An argon line comes up out of a hollow shaft and has to turn sideways to the customer's hose. Design the corner piece, which also keeps the hose's pull off the thin tube.

Datum: the tube's axis where it crosses the top face of the clamp block, z up. The tube is 316, 6.35 × 0.9 mm, and arrives from below. The hose fitting's 6.35 mm weld stub leaves along +x at z = 24.5. The block offers two M4 threads, 8.5 mm deep, at x = 0, y = ±27. The shaft's axis is at x = −21; its 54 mm mouth must stay largely open, because heater wires come out there. The hose pulls with 50 N along y, 43 mm out from the tube's axis. Argon at 1 bar, both joints permanent. 300 a year.

Both joints are welds to stainless tube, so the elbow is milled from 316. A bent tube would be cheaper, but it would pass the hose's pull into the line below.

The upright is 12.7 mm square. Two 4.5 mm bores, one from below and one from the side, meet inside it and match the tube's bore. Each starts with a socket 6.4 mm wide and 3 mm deep that holds the tube end true for welding.

The foot spans the shaft's mouth to reach both threads: 66 mm long, 5 mm thick and only as wide as the upright, so most of the mouth stays free for the wires. The hose twists the foot with 50 N × 43 mm = 2.2 N m. Over 54 mm between the screws that is 40 N each, little for an M4. Fillets of 5.5 mm join the upright to the foot, and the whole profile can be milled from one side.

The part in build123d (millimetres):

```python
"""Gas elbow."""

from dataclasses import dataclass, replace
from build123d import *

DOWN = (0, 0, -1)
RIGHT = (1, 0, 0)
HANGING = (Align.CENTER, Align.CENTER, Align.MAX)
CLEARANCE = {3: 3.4, 4: 4.5, 5: 5.5, 6: 6.6, 8: 9}
COUNTERBORE = {4: 7.5, 5: 9.5, 6: 11}
CARRIAGE_Z = 281
CLAMP_H = 88
CLAMP_TOP = CARRIAGE_Z + CLAMP_H
GAS_X = 21
GAS_Z = 393.5
ELBOW = 12.7
ELBOW_FOOT_L, ELBOW_FOOT_T, ELBOW_FILLET, ELBOW_SCREW_Y, GAS_WAY, WELD_SOCKET_D, WELD_SOCKET = 66, 5, 5.5, 27, 4.5, 6.4, 3
ELBOW_H = GAS_Z + ELBOW / 2 - CLAMP_TOP
ELBOW_AT = Vector(GAS_X, 0, CLAMP_TOP)


def elbow_screws(z):
    return [(GAS_X, side * ELBOW_SCREW_Y, z) for side in (-1, 1)]


@dataclass(frozen=True)
class Holes:
    """Like holes: their mouths, the way that the mouths face, and their sizes."""
    name: str
    mouths: list
    way: tuple
    d: float
    depth: float
    through: bool = False
    thread: int = 0
    thread_depth: float = 0
    ream: float = 0
    ream_depth: float = 0
    counterbore: float = 0
    counterbore_depth: float = 0
    countersink: float = 0


def clearance(name, mouths, way, m, depth, sunk=0, countersink=0):
    return Holes(name, mouths, way, CLEARANCE[m], depth, True, counterbore=sunk and COUNTERBORE[m], counterbore_depth=sunk, countersink=countersink)


def own(origin, *sets):
    """Hole sets given in the product's frame, as the piece with that origin has them."""
    return [replace(holes, mouths=[Vector(mouth) - origin for mouth in holes.mouths]) for holes in sets]


ELBOW_HOLES = own(
    ELBOW_AT,
    Holes("gas tube", [ELBOW_AT], DOWN, GAS_WAY, GAS_Z + 1.5 - CLAMP_TOP, counterbore=WELD_SOCKET_D, counterbore_depth=WELD_SOCKET),
    Holes("gas gland", [(GAS_X + ELBOW / 2, 0, GAS_Z)], RIGHT, GAS_WAY, ELBOW / 2 + 1.5, counterbore=WELD_SOCKET_D, counterbore_depth=WELD_SOCKET),
    clearance("elbow screws", elbow_screws(CLAMP_TOP), DOWN, 4, ELBOW_FOOT_T))


def facing(way, points):
    """Places at the points, with their z axes along the way."""
    return [Plane(Vector(point), z_dir=way).location for point in points]


def sink(d, depth, lead_in=0):
    """A flat-bottomed hole down from the current places."""
    Cylinder(d / 2, depth, align=HANGING, mode=Mode.SUBTRACT)
    if lead_in:
        Cone(d / 2, d / 2 + lead_in, lead_in, align=HANGING, mode=Mode.SUBTRACT)


def drill(sets):
    for holes in sets:
        with Locations(*facing(holes.way, holes.mouths)):
            for d, depth in ((holes.d, holes.depth), (holes.thread, holes.thread_depth), (holes.ream, holes.ream_depth), (holes.counterbore, holes.counterbore_depth)):
                if d:
                    sink(d, depth)
            if holes.countersink:
                Cone(holes.d / 4, holes.countersink / 2, holes.countersink / 2 - holes.d / 4, align=HANGING, mode=Mode.SUBTRACT)


with BuildPart() as part:
    with BuildSketch(Plane.YZ) as outline:
        Rectangle(ELBOW, ELBOW_H, align=(Align.CENTER, Align.MIN))
        Rectangle(ELBOW_FOOT_L, ELBOW_FOOT_T, align=(Align.CENTER, Align.MIN))  # takes the pull of the host's hose and spanners
        fillet(outline.vertices().sort_by_distance((0, ELBOW_FOOT_T))[:2], ELBOW_FILLET)
    extrude(amount=ELBOW / 2, both=True)
    drill(ELBOW_HOLES)

result = part.part
```
